To push the switching arc of a 160 A contactor upward, the load current itself must circle a steel core in each pole.
- Datum: the core's axis; x along it from the upper terminal's inner face, y down, z forward.
- Core: in an insulating sleeve of 17.5 mm outside diameter.
- Start: brazed flat on the terminal's face at x 0. That face lies behind z -12.5 and ends at y 7.
- End: brazed square to a copper leg whose face is at y 23.5, centred on z -25.4 and spanning x 1.5 to 17.5.
- At least 290 ampere-turns at 160 A. From start to end the current must circle the core as a right-handed screw.
- Room: a copper horn curves round at 19 mm radius; a steel cheek stands at x 23.5.
- Cooling is by free air at 40 °C.
- 36,000 a year.

Between terminal and leg the conductor can make 1.83 turns, which gives 1.83 x 160 = 293 ampere-turns. It is soft copper strip, 8 x 5 mm, wound right-handed and tinned after brazing.

The strip is wound on edge, with its 5 mm side along the core. Laid the other way with the same air gap, it would need 8 + 1.83 x 9.8 = 26 mm along the axis, and the cheek stands at 23.5 mm. On edge it takes 17.5 mm and ends just within the leg's width.

The turns have an 18 mm bore, which slips over the sleeve, and a 34 mm outside diameter, 2 mm clear of the horn. Winding stretches the outer edge by 4/13 = 31 %, so the copper must be soft.

Current density is 160 / 40 = 4 A/mm². The strip is bare, and a pitch of 6.8 mm leaves 1.8 mm of air between turns, which both insulates and cools them. The lead and the tail lie flat while the turns climb, so the air narrows to 0.8 mm where a turn passes over the lead and to 0.7 mm where the tail passes over a turn. That is enough for the fraction of a volt between turns, but braze or tin must not bridge it, for that would short out a turn. A straight 11 mm lead laps the terminal; the tail bends by 30° to meet the leg squarely.

The part in build123d (millimetres):

```python
"""Blowout coil. Copper strip on edge, from the upper terminal to the leg of the copper carrier; wound right-handed, it drives the arc upward.
Its z is the brief's x; once the coil is turned by BLOWOUT_START about z, its x and y are the brief's y and z.
BLOWOUT, the core's axis, and LEG_Y, the middle of the leg's thickness, count from the contactor's own origin."""

from math import cos, radians
from build123d import *

BLOWOUT = Vector(-55, 48)
BLOWOUT_W, BLOWOUT_T, BLOWOUT_R, BLOWOUT_PITCH = 8, 5, 13, 6.8  # the strip and its middle line
BLOWOUT_START, BLOWOUT_ARC, BLOWOUT_LEAD, BLOWOUT_END = 300, 660, 11, 2  # two angles, and the straight ends
CARRIER_T = 4
LEG_Y = -29.5
TAIL_BEND = -(BLOWOUT_START + BLOWOUT_ARC + 90) % 360  # brings the coil's tail square to the carrier's leg
TAIL_L = (LEG_Y - CARRIER_T / 2 - BLOWOUT.X - BLOWOUT_END) / cos(radians(TAIL_BEND))

rise = BLOWOUT_PITCH * BLOWOUT_ARC / 360
start = Plane((BLOWOUT_R, 0, BLOWOUT_T / 2), x_dir=(1, 0, 0), z_dir=(0, 1, 0))
end = Location((0, 0, rise), (0, 0, BLOWOUT_ARC))
with BuildPart() as coil:
    with BuildSketch(start) as strip:
        Rectangle(BLOWOUT_W, BLOWOUT_T)
    extrude(amount=-BLOWOUT_LEAD)
    with BuildLine() as turns:
        Helix(BLOWOUT_PITCH, rise, BLOWOUT_R, center=(0, 0, BLOWOUT_T / 2))
    sweep(strip.sketch, turns.line, is_frenet=True)
    with BuildLine() as tail:
        run = Line(start.origin, start.origin + (0, TAIL_L))
        bend = JernArc(run @ 1, run % 1, BLOWOUT_R, TAIL_BEND)
        Line(bend @ 1, bend @ 1 + BLOWOUT_END * (bend % 1))
    sweep(end * strip.sketch, end * tail.line)

result = coil.part
```
